- Job: pass the handle's push to a breaker's contact carrier while a latch tooth holds this part, and fold away when the tooth leaves.
- Datum: its 2 mm pivot pin on the carrier, at rest; x to the rail, y to the lower terminals. Free depth along the pin: 2.2 mm.
- A 1.8 mm wire link enters at (-3.3, 2) and pushes with 26 N, on a 3.8 mm lever when latched.
- At rest it lies on a 4.4 mm hub centred at (6.7, -0.7).
- Turned 14 degrees counterclockwise, it meets the tooth's flat face, which runs from (3.4, 6.7) to (5.5, 7.7). It must overlap the face by 0.86 mm from the first point; the tooth leaves toward +x.
- It folds to 81 degrees, against a corner at (-4.9, 5.8). A wall of 13.3 mm radius about the hub's centre surrounds the link's end.
- Live parts at 230/400 V are close by. Indoors, 4,000 operations.
- Yearly need: 1,500,000.

The main forces lie in one plane, so a flat plate is enough.

- **Material and process:** PA6-GF30 V0, injection moulded. It insulates beside the live parts, and its holes come finished from the mould.
- **Thickness:** 2 mm in the 2.2 mm gap, so it turns freely without tipping much.
- **Holes:** 2.15 mm for the pin and 1.95 mm for the link, each with 0.15 mm of play and at least 0.9 mm of rim. The link's end passes the surrounding wall with 0.8 mm to spare.
- **Long edge:** after 14 degrees it lies flat on the tooth, and its sharp corner sets the bite. The tooth takes 26 x 3.8 / 6.3 = 16 N, or 16 / (2 x 0.86) = 9 N/mm². A rounded corner would shorten the bite. The same edge lands on the stop after folding.
- **Rest position:** the lower corner lies on the hub. The long edge is then about 1.2 mm clear of the tooth, which lets the latch drop back in.
- **Pivot:** at most 26 + 16 = 42 N on 2 x 2 mm, about 10 N/mm².

The model, in CadQuery:

```python
"""Pawl."""

import cadquery as cq

EYE_D = 2.15
EYE_AT = (-3.3, 2)
ARM_Z = 1
PIVOT_BOSS = 2
EYE_BOSS = 1.9
PAWL = [(0, -1.15), (5.85, 1.3), (5.75, 5.9), (-2.2, 4.5), (-4.2, 3.4), (-4.2, 0.6)]  # its long edge lies flat on the tooth
LINK_EYE = 1.95

pawl = cq.Workplane("XY").polyline(PAWL).close().extrude(2 * ARM_Z)
for at, radius in (((0, 0), PIVOT_BOSS), (EYE_AT, EYE_BOSS)):
    pawl = pawl.union(cq.Workplane("XY").moveTo(*at).circle(radius).extrude(2 * ARM_Z))

for at, diameter in (((0, 0), EYE_D), (EYE_AT, LINK_EYE)):
    pawl = pawl.cut(cq.Workplane("XY").moveTo(*at).circle(diameter / 2).extrude(2 * ARM_Z))

result = pawl
```
